Fifteen of these pass mains and signal currents, 2 A at most, through a moulded terminal block. The block also keeps rain in the wiring space away from the electronics behind it, so no water may pass through the terminal.

Datum is the block's face on the wiring side. Each hole is 6.5 mm across and 7 mm long, in glass-filled PBT. On the wiring side an M4 pan-head screw clamps the installer's ring lug, between walls that leave about 11 mm. The screw enters up to 6 mm. It will be tightened and loosened many times, and the terminal must neither turn nor pull through. Behind the block an internal wire is soldered on, with its joint well clear of the plastic. Annual quantity is 45,000.

At 45,000 a year the part should leave a bar lathe nearly finished, and free-cutting brass allows that. It conducts well and takes solder.

A head 9 mm across and 3 mm thick rests on the block. It gives the lug a flat seat, fits between the walls and stops the terminal from being pushed through. The shank is knurled to 6.55 mm for the 6.5 mm hole, so the plastic holds it against the screw's torque. At 8 mm long it reaches 1 mm past the block.

The M4 thread is 7.5 mm deep, more than the screw needs, and its hole ends blind with about 1.5 mm of brass beyond. Water that follows the screw goes no further. The knurl is no seal in itself, so its fit in the plastic has to be tested for leaks. A tail 3 mm across and 8 mm long takes the wire and keeps the soldering heat away from the block.

The model, in build123d:

```python
"""Terminal."""

import functools
from math import radians, tan
from build123d import *

def profile(start, outside, inside=(), edge=0.5):
    """Half section (r, z) of a turned piece from steps (diameter, up to z), its outer corners chamfered except at grooves."""
    def run(steps):
        ends = [start] + [z for _, z in steps]
        return [(d / 2, z) for (d, _), low, high in zip(steps, ends, ends[1:]) for z in (low, high)]

    ends = [start] + [z for _, z in outside]
    grooves = [z for a, b, c, low in zip(outside, outside[1:], outside[2:], ends[1:]) if b[0] < min(a[0], c[0]) and b[1] - low < 3.5 for z in (low, b[1])]
    corners, points = run(outside) + run(inside or [(0, outside[-1][1])])[::-1], []
    for a, b, c in zip(corners[-1:] + corners, corners, corners[1:] + corners[:1]):
        before, after = Vector(a) - Vector(b), Vector(c) - Vector(b)
        short, long = sorted((before, after), key=lambda way: way.length)
        if not b[0] or b[1] in grooves or after.cross(before).Z <= 0:
            legs = [Vector()]
        elif short.X and short.length < 0.4:  # a low step is a lead-in
            legs = [long.normalized() * min(0.5, round(0.3 * long.length, 1))]
        else:
            legs = [way.normalized() * round(min(edge, 0.3 * short.length), 1) for way in (before, after)]
        points += [(b[0] + leg.X, b[1] + leg.Y) for leg in legs]
    return points


PITCH = {2: 0.4, 2.5: 0.45, 3: 0.5, 4: 0.7, 5: 0.8, 6: 1, 8: 1.25, 10: 1.5, 12: 1.75}
TAP_DRILL = {2: 1.6, 2.5: 2.05, 3: 2.5, 4: 3.3, 5: 4.2, 6: 5, 8: 6.8, 10: 8.5, 12: 10.2}
DRILL_POINT = 140
TERMINAL_SHANK = 6.5
TERMINAL_KNURL, TERMINAL_THREAD = TERMINAL_SHANK + 0.05, 7.5
TERMINAL = profile(-3, [(9, 0), (TERMINAL_KNURL, 8), (3, 16)], edge=0.3)


def downward(x, y, z):
    return Pos(x, y, z) * Rot(180, 0, 0)


def section(points):
    """An outline (r, z) in a plane through the axis; a third number rounds that corner."""
    with BuildSketch(Plane.XZ) as sketch:
        Polygon(*[p[:2] for p in points], align=None)
        for r, z, radius in (p for p in points if len(p) == 3):
            fillet(sketch.vertices().sort_by_distance((r, z))[0], radius)
    return sketch.sketch


def drilled(d, depth, *mouth):
    """A drilled hole down from z = 0, with its point."""
    with BuildPart() as hole:
        revolve(section([(0, 0), *(mouth or [(d / 2, 0)]), (d / 2, -depth), (0, -depth - d / 2 / tan(radians(DRILL_POINT / 2)))]), Axis.Z)
    return hole.part


def drill_depth(size, depth):
    return depth + 2 * PITCH[size]


@functools.cache
def tapped(size, depth):
    return drilled(TAP_DRILL[size], drill_depth(size, depth), (size / 2, 0), (size / 2, -depth), (TAP_DRILL[size] / 2, -depth))


with BuildPart() as terminal:
    revolve(section(TERMINAL), Axis.Z)
    add(downward(0, 0, -3) * tapped(4, TERMINAL_THREAD), mode=Mode.SUBTRACT)

result = terminal.part
```
